The damper in a prosthetic knee rocks on two of these, one from each side. Take x outward from the knee's middle plane.

The aluminium frame wall reaches from x = 24 to a spot face at x = 30, 15 mm across, and has an M10 x 1 thread through it. Inside, an ear of the damper holds a flanged, PTFE-lined bush with a 6 mm bore. It starts at x = 13.5, and its flange ends at x = 21.5. The damper must stay free to rock through about 16 degrees as the knee bends, so nothing may pinch that flange.

Each side takes 340 N crosswise. It all goes in from outside and has to come out again for service, after months of rain. We need 400 a year.

One turned piece can be both screw and journal, so nothing has to be held inside the frame while it is fitted. The journal is 5.98 mm across and 7.5 mm long. It ends at x = 14.1, just inside the bush. The shoulder behind it stands at x = 21.6, 0.1 mm clear of the flange, and the collar seats on the spot face before the shoulder can touch.

The load acts about 4.1 mm from that shoulder: 340 × 4.1 / 21 mm³ = 66 MPa, which 303 stainless carries without hardening, and it doesn't rust in the thread. The aluminium round it would corrode, though, where rain gets between the two, and the damper's rocking could work a dry bolt loose. So it goes in with medium thread lock, at 10 N m: that fills the thread, and still gives way to a spanner. A 1.5 mm relief under the collar leaves between four and five turns of the fine thread in the 6 mm wall.

Outside there is a round collar of 12.5 mm, which fits the spot face, and then a hexagon 11 mm across flats.

The part in OpenSCAD (millimetres):

```openscad
// Pivot bolt. Its z runs outward along the knee's x, from the collar's seat at x = 30.

$fn = 96;

PIVOT_M = 10;
PIVOT_SEAT = 30;
RUN = 0.02;  // what a shaft is under its bush
STUB_D = 6;
STUB_L = 7.5;
STUB_COLLAR = [12.5, 4];
STUB_HEAD = 8;
STUB_AF = 11;
STUB_HOLE = [3, 1.5];
FINE = 1;
EAR_HALF = 20.5;
PIVOT_FLANGE = [12, 1];
LEAD = 0.5;
STUB_SHOULDER = EAR_HALF + PIVOT_FLANGE[1] + 0.1;
eps = 0.01;

function drill_point(d) = d / 2 / tan(59);

module drilled_hole(d, depth) {
    rotate_extrude()
        polygon([
            [0, -depth - drill_point(d)],
            [d / 2, -depth],
            [d / 2, eps],
            [0, eps]
        ]);
}

module hexagon(af) {
    difference() {
        circle(r = af);
        circle(d = af / cos(30), $fn = 6);
    }
}

// Radius of the relief behind an outside thread.
function thread_root(d, pitch) = d / 2 - 0.7 * pitch;

function stub_shank() =
    let (
        journal = (STUB_D - RUN) / 2,
        r = PIVOT_M / 2,
        root = thread_root(PIVOT_M, FINE),
        shoulder = STUB_SHOULDER - PIVOT_SEAT,
        tip = shoulder - STUB_L
    )
    [
        [journal - LEAD, tip],
        [journal, tip + LEAD],
        [journal, shoulder],
        [root, shoulder],
        [r, shoulder + r - root],
        [r, -1.5],
        [root, -1.5],
        [root, 0],
        [STUB_COLLAR[0] / 2, 0]
    ];

function stub_crown() = [
    [STUB_COLLAR[0] / 2, STUB_HEAD - LEAD],
    [STUB_COLLAR[0] / 2 - 2 * LEAD, STUB_HEAD]
];

module bolt() {
    difference() {
        rotate_extrude()
            polygon(concat(
                [[0, stub_shank()[0][1]]],
                stub_shank(),
                stub_crown(),
                [[0, STUB_HEAD]]
            ));
        translate([0, 0, STUB_COLLAR[1]])
            linear_extrude(STUB_HEAD)
                hexagon(STUB_AF);
        translate([0, 0, STUB_HEAD])
            drilled_hole(STUB_HOLE[0], STUB_HOLE[1]);
    }
}

bolt();
```
